A small indoor quadcopter needs a central frame that joins its arms, board and cell and rests on the table. Datum: centre of the underside, y to the nose, z up, in mm.

- Four arms on the diagonals, undersides at z = 2: 9.9 wide, 9.8 high, round-ended. Their 7.8 holes narrow to 6.5, with diagonal teeth to 5.6, over the middle 1.2. First holes lie on a 40 square, second holes 10 further out. Arms push on by hand and stay.
- Board pillars with 5.5 sockets land at z = 9 over the first holes, and their feet hold down the narrowing there, at z = 7.5. Their 2.6 tapping screws reach down to z = 2.
- Cell: pouch 21 x 40 x 8.8, its long and tail edges rounded to 2.6, with a raised strip at its nose end. A foam pad under the board presses it down with about 4 N. It slides in from the nose under a socket at z = 13, may swell by a tenth, and comes out by hand.
- Knock on an arm, 100 beyond its first hole: 10 N sideways or 5 N up.
- Clockwise propellers, marked with pips, go front left and rear right; the frame marks those two arms.
- 20,000 a year.

Snaps, screw bosses and a cell bay in one piece suit injection-moulded ABS, which is tough and springy.

The floor is 2 mm thick, as the arms' height dictates, and carries a knock from arm to arm. In each first hole stands a 5.2 mm boss with six ribs and a 2.1 mm pilot for the screw. In each second hole a 7.85 mm spigot is a push fit, and two prongs catch the narrowing with 0.4 mm barbs. Windows through the floor let the mould form the barbs' undersides without slides.

A sideways knock would put 10 x 100 / 10 = 100 N on the spigot alone. C-shaped cheeks flank the arm to share it, and 31 degree gussets lead it into the bay's walls.

The bay is 21.6 mm wide. A tab stops the cell at the tail and a 1.1 mm sill at the nose. That leaves 9.9 mm below the socket for a swollen cell of 9.7. A 13 mm hole lets a thumb lift it out.

CAD program (build123d, mm):

```python
"""Hub."""

from math import cos, radians, sin, sqrt, tan
from build123d import *

UP = (Align.CENTER, Align.CENTER, Align.MIN)
DRAFT = 0.6
SHUT_OFF = 3  # draft where steel shuts on steel
PITCH = 10
BEAM_W = 9.9
BEAM_H = 9.8
HOLE_D = 7.8
BEAD_D = 6.5  # ledge in the middle of each hole: a board pillar's foot holds down the first, the prongs snap over the second
BEAD_T = 1.2
HEADING = 45
POST_SQUARE = 40
FLOOR = 2  # one plate, which carries a knock from arm to arm
FLOOR_R = 1.2
FLOOR_L = 35
WALL = 1.8
BAY_W = 21.6
COVE = 1.6  # at 45 degrees under the cell's round edges, it braces walls and necks on the floor
RECESS_R = 4
BLEND_R = 4
ROOT_PLAY = 0.1
GUSSET_T = 1.15
GUSSET_ANGLE = 31
GUSSET_X = (-4, 4.6)  # head and foot of the slope, from the post
GUSSET_BULGE = 0.6
NECK_CORING = (7.4, 2)  # behind the post, and across; from below
CHEEK_X = 7.2
CHEEK_D = 7.6
CHEEK_BORE = 5.5
CHEEK_H = FLOOR + 7.8
CHEEK_CHAMFER = 0.8
SEAT_D = 9  # floor under the beam's second hole
SPIGOT_D = HOLE_D + 0.05  # spigot and boss ribs are a push fit in the beam's holes
SPIGOT_H = FLOOR + 3.9
SPIGOT_LEAD = 0.4
SPIGOT_WEB = 2.2  # joins its two lobes, between the prongs
PRONG_W = 3  # at the root: two barbed prongs snap over the bead of the second hole, and their flanks lean by SHUT_OFF
PRONG_H = FLOOR + 7.3
PRONG_T = 1
PRONG_GAP = 1  # to the lobes
PRONG_BARB = 0.4  # reach past the bead
PRONG_RAMP = 30  # of the barb's underside from square: about 30 N pull the beam off
PRONG_PRELOAD = 0.04
BOSS_D = 5.2
BOSS_H = FLOOR + 7
BOSS_RIB = 1.2
PILOT_D = 2.1
PILOT_LEAD = 0.3
TAB_W = 5
TAB_H = FLOOR + 4.8
TAB_T = 1.8
TAB_LEAN = 3
TAB_ROOT_R = 0.6
TAB_Y = 21.2  # inner face of the tail tab
SILL_W = 14  # the cell slides in from the nose over this sill, and drops behind it
SILL_H = 1.1  # a cell that has swollen by a tenth still passes between it and the battery socket
SILL_T = 1.8
SILL_PLAY = 0.3
THUMB_HOLE = (6, 13)  # place and diameter: a thumb lifts the cell over the sill
PIP = (1.4, 0.3)  # under the clockwise propellers' blades, and as a dimple under their arms
ARM_R = POST_SQUARE / sqrt(2)
BEAM_MID = FLOOR + BEAM_H / 2
BEAM_TOP = FLOOR + BEAM_H
BEAD_TOP = BEAM_MID + BEAD_T / 2
ROOT_R = BEAM_W / 2 + ROOT_PLAY
CHEEK_Y = (ROOT_R + GUSSET_T - CHEEK_D / 2) / cos(radians(GUSSET_ANGLE)) + CHEEK_X * tan(radians(GUSSET_ANGLE))
CELL_L = 42.2  # with its protection strip
STRIP_L = 2.2
SILL_Y = CELL_L / 2 - STRIP_L + SILL_PLAY


def lean(height, angle=DRAFT):
    """How far a drafted face leans over that height."""
    return height * tan(radians(angle))


def upright(builder):
    """The faces that run along z."""
    return builder.faces().filter_by(lambda face: abs(face.normal_at().Z) < 0.01)


def turned(points):
    """A solid of revolution about z from (radius, z) corners."""
    with BuildPart() as solid:
        with BuildSketch(Plane.XZ):
            Polygon(*points, align=None)
        revolve(axis=Axis.Z)
    return solid.part


def arm_places():
    """The four posts, each with x along its beam."""
    return PolarLocations(ARM_R, 4, start_angle=HEADING)


def arm_plan(root_r, end):
    """The V round a beam's root, from root_r behind the post's axis to x = end."""
    apex = -root_r / sin(radians(GUSSET_ANGLE))
    wide = (end - apex) * tan(radians(GUSSET_ANGLE))
    with BuildSketch() as plan:
        Polygon((apex, 0), (end, -wide), (end, wide), align=None)
        fillet(plan.vertices().sort_by(Axis.X)[0], root_r)
        fillet(plan.vertices().group_by(Axis.X)[-1], CHEEK_D / 2)
    return plan.sketch


def hub_plan(floor):
    """The floor's outline, or that of the bay's right wall: each side wall spreads into the V of two arms."""
    apex = (ARM_R - (ROOT_R + GUSSET_T) / sin(radians(GUSSET_ANGLE))) / sqrt(2)
    flare, outside = tan(radians(HEADING - GUSSET_ANGLE)), BAY_W / 2 + WALL
    far = (ARM_R + CHEEK_X + CHEEK_D / 2) * sqrt(2) - 2 * apex
    corner = (apex + far * flare / (1 + flare), apex + far / (1 + flare))
    start = (apex + (FLOOR_L / 2 - apex) * flare, FLOOR_L / 2) if floor else (BAY_W / 2, apex + (BAY_W / 2 - apex) / flare)
    front = [(outside, apex + (outside - apex) * flare), corner[::-1], corner, start]
    right = front + [(x, -y) for x, y in reversed(front)]
    at = lambda spot: plan.vertices().filter_by(lambda v: (Vector(abs(v.X), abs(v.Y)) - Vector(spot)).length < 0.01)
    with BuildSketch() as plan:
        Polygon(*(right[4:] + right[:4] + [(-x, -y) for x, y in right[4:] + right[:4]] if floor else right), align=None)
        fillet(at(corner) + at(corner[::-1]), CHEEK_D / 2)
        fillet(at(front[0]), RECESS_R)
        fillet(at(start), BLEND_R)
    return plan.sketch


def prong_profile():
    """The prongs' outer face from the floor up, as (radius, z): stem, ramp, crest and lead-in."""
    stem, crest, ramp = BEAD_D / 2 - 0.05, BEAD_D / 2 + PRONG_BARB, tan(radians(PRONG_RAMP))
    catch = BEAD_TOP - PRONG_PRELOAD - 0.05 * ramp
    land = catch + (crest - stem) * ramp
    return [(stem - lean(catch - FLOOR), FLOOR), (stem, catch), (crest, land), (crest - 0.01, land + 0.3), (stem - 0.1, PRONG_H)]


def barb_windows():
    """The room under one arm's two barbs, flush with the prongs' flanks and open through the floor."""
    foot, catch, crest = prong_profile()[:3]
    stem = turned([(0, 0), (foot[0] - lean(FLOOR), 0), catch, crest, (0, crest[1])])
    with BuildPart() as windows:
        with BuildSketch(Plane.XY.offset(crest[1])):
            Rectangle(PRONG_W - 2 * lean(crest[1] - FLOOR, SHUT_OFF), 2 * (catch[0] + PRONG_GAP))
        extrude(amount=-crest[1])
        draft(upright(windows), Plane.XY.offset(crest[1]), SHUT_OFF)
        add(stem, mode=Mode.SUBTRACT)
    return windows.part


def pilot_hole():
    """Through boss and floor."""
    radius = PILOT_D / 2
    return turned([(0, 0), (radius - lean(BOSS_H), 0), (radius, BOSS_H - PILOT_LEAD), (radius + PILOT_LEAD, BOSS_H), (0, BOSS_H)])


def neck_coring():
    """Lightens the solid neck behind a beam's root."""
    radius, depth = NECK_CORING[1] / 2, BEAM_TOP - WALL
    return turned([(0, 0), (radius, 0), (radius - lean(depth), depth), (0, depth)])


def hand_dimple():
    """Marks the arms that take the propellers with pips."""
    return turned([(0, 0), (PIP[0] / 2, 0), (PIP[0] / 2 - PIP[1], PIP[1]), (0, PIP[1])])


def arm_fittings():
    """The cheeks of one arm, the ribbed screw boss in the beam's first hole, and the spigot and prongs in its second."""
    outer, inner = SPIGOT_D / 2, BEAD_D / 2 - PRONG_T
    plug = turned([(0, FLOOR), (outer + lean(SPIGOT_H - FLOOR), FLOOR), (outer, SPIGOT_H - SPIGOT_LEAD), (outer - SPIGOT_LEAD, SPIGOT_H), (0, SPIGOT_H)])
    shank = turned([(0, FLOOR), (BOSS_D / 2 + lean(BOSS_H - FLOOR), FLOOR), (BOSS_D / 2, BOSS_H), (0, BOSS_H)])
    sleeve = turned([(inner - 0.1 - lean(PRONG_H - FLOOR), FLOOR), *prong_profile(), (inner - 0.1, PRONG_H)])
    with BuildPart() as boss:
        with BuildSketch(Plane.XY.offset(FLOOR)):
            with PolarLocations(0, 3, start_angle=30):
                Rectangle(PITCH, BOSS_RIB)
        extrude(amount=SPIGOT_H - FLOOR)
        draft(upright(boss), Plane.XY.offset(SPIGOT_H), DRAFT)
        add(plug, mode=Mode.INTERSECT)
        add(shank)
    with BuildPart() as spigot:
        with BuildSketch(Plane.XY.offset(FLOOR)):
            Rectangle(PITCH, SPIGOT_WEB)
            with PolarLocations(PRONG_W / 2 + PRONG_GAP, 2):
                Rectangle(PITCH / 2, PITCH, align=(Align.MIN, Align.CENTER))
        extrude(amount=SPIGOT_H - FLOOR)
        draft(upright(spigot), Plane.XY.offset(FLOOR), DRAFT)
        add(plug, mode=Mode.INTERSECT)
    with BuildPart() as prongs:
        with BuildSketch(Plane.XY.offset(FLOOR)):
            Rectangle(PRONG_W, PITCH)
        extrude(amount=PRONG_H - FLOOR, taper=SHUT_OFF)
        add(sleeve, mode=Mode.INTERSECT)
    slope = lean(CHEEK_H - FLOOR)
    tube = turned([(CHEEK_BORE / 2 - slope, FLOOR), (CHEEK_D / 2, FLOOR), (CHEEK_D / 2 - slope, CHEEK_H), (CHEEK_BORE / 2, CHEEK_H)])
    with BuildPart() as arm:
        with Locations((CHEEK_X, CHEEK_Y), (CHEEK_X, -CHEEK_Y)):
            add(tube)
        with BuildSketch(Plane.YZ):  # the beam's way between the cheeks, with its lead-in
            side = [(ROOT_R, FLOOR), (ROOT_R + slope, CHEEK_H - CHEEK_CHAMFER), (ROOT_R + slope + CHEEK_CHAMFER, CHEEK_H)]
            Polygon(*side, *[(-y, z) for y, z in reversed(side)], align=None)
        extrude(amount=2 * PITCH, mode=Mode.SUBTRACT)
        add(boss.part)
        with Locations((PITCH, 0)):
            add([spigot.part, prongs.part])
    return arm.part


floor, walls, pocket = hub_plan(True), hub_plan(False), arm_plan(ROOT_R, 1.5 * PITCH)
fittings, windows, pilot, coring, dimple = arm_fittings(), barb_windows(), pilot_hole(), neck_coring(), hand_dimple()
floor_top = Plane.XY.offset(FLOOR)
with BuildPart() as room:  # what the beam's root and the gussets' slope take from the walls
    with BuildSketch(floor_top):
        add(pocket)
    extrude(amount=BEAM_H)
    draft(upright(room), floor_top, -DRAFT)
    with BuildSketch(Plane.XZ):
        with BuildLine():
            SagittaArc((GUSSET_X[0], BEAM_TOP), (GUSSET_X[1], FLOOR), GUSSET_BULGE)
            Polyline((GUSSET_X[1], FLOOR), (1.5 * PITCH, FLOOR), (1.5 * PITCH, BEAM_TOP), (GUSSET_X[0], BEAM_TOP))
        make_face()
    extrude(amount=CHEEK_Y + CHEEK_D / 2 + 0.5, both=True)
with BuildPart() as cove:
    with BuildSketch(floor_top):
        add(floor)
        offset(amount=-0.1)
    extrude(amount=BEAM_H)
    draft(upright(cove), floor_top, 2 * DRAFT)
    with BuildSketch(Plane.XZ):
        foot, reach = BAY_W / 2 - COVE, (POST_SQUARE - BAY_W) / 2 - ROOT_R + COVE - 0.5
        Polygon((foot, FLOOR), (foot + reach, FLOOR), (foot + reach, FLOOR + reach), align=None)
    extrude(amount=POST_SQUARE / 2 + BLEND_R, both=True, mode=Mode.INTERSECT)
with BuildPart() as side:
    with BuildSketch(floor_top):
        add(walls)
    extrude(amount=BEAM_H)
    draft(upright(side), floor_top, DRAFT)
    add(cove.part)
    with arm_places():
        add(room.part, mode=Mode.SUBTRACT)
with BuildPart() as tab:
    with BuildSketch(floor_top):
        with Locations((0, -TAB_Y - TAB_T / 2)):
            Rectangle(TAB_W, TAB_T)
    extrude(amount=TAB_H - FLOOR)
    draft(upright(tab).sort_by(Axis.Y)[:-1], floor_top, TAB_LEAN)
    draft(tab.faces().sort_by(Axis.Y)[-1], floor_top, DRAFT)
    with BuildSketch(Plane.YZ):  # root radius
        with Locations((TAB_ROOT_R - TAB_Y, FLOOR)):
            Rectangle(2 * TAB_ROOT_R, TAB_ROOT_R, align=(Align.MAX, Align.MIN))
        with Locations((TAB_ROOT_R - TAB_Y, FLOOR + TAB_ROOT_R)):
            Circle(TAB_ROOT_R, mode=Mode.SUBTRACT)
    extrude(amount=TAB_W / 2 - 0.1, both=True)
    with BuildSketch(Plane.YZ):  # its short tongue
        end = -TAB_Y - TAB_T
        Polygon((0, 0), (0, FLOOR), (end, FLOOR), (end, FLOOR / 2), (end + TAB_T, 0), align=None)
    extrude(amount=TAB_W / 2, both=True)
with BuildPart() as sill:  # square toward the cell, with a lead-in outside
    with BuildSketch(Plane.YZ):
        end, top = SILL_Y + SILL_T, FLOOR + SILL_H
        Polygon((0, 0), (end, 0), (end, FLOOR), (end - SILL_T / 2, top), (SILL_Y, top), (SILL_Y, FLOOR), (0, FLOOR), align=None)
    extrude(amount=SILL_W / 2, both=True)
with BuildPart() as hub:
    with BuildSketch():
        add(floor)
    extrude(amount=FLOOR)
    fillet(hub.faces().sort_by(Axis.Z)[0].edges(), FLOOR_R)
    with PolarLocations(ARM_R + PITCH, 4, start_angle=HEADING):
        Cone(SEAT_D / 2 - FLOOR_R, SEAT_D / 2, FLOOR, align=UP)
    add([tab.part, sill.part])
    with Locations((0, THUMB_HOLE[0])):
        Cone(THUMB_HOLE[1] / 2 + FLOOR / 2, THUMB_HOLE[1] / 2, FLOOR, align=UP, mode=Mode.SUBTRACT)
    with PolarLocations(0, 2):
        add(side.part)
    with arm_places():
        add(fittings)
        add(pilot, mode=Mode.SUBTRACT)
        with Locations((PITCH, 0)):
            add(windows, mode=Mode.SUBTRACT)
        with Locations((-NECK_CORING[0], 0)):
            add(coring, mode=Mode.SUBTRACT)
    with PolarLocations(ARM_R + PITCH / 2, 2, start_angle=-HEADING):
        add(dimple, mode=Mode.SUBTRACT)

result = hub.part
```
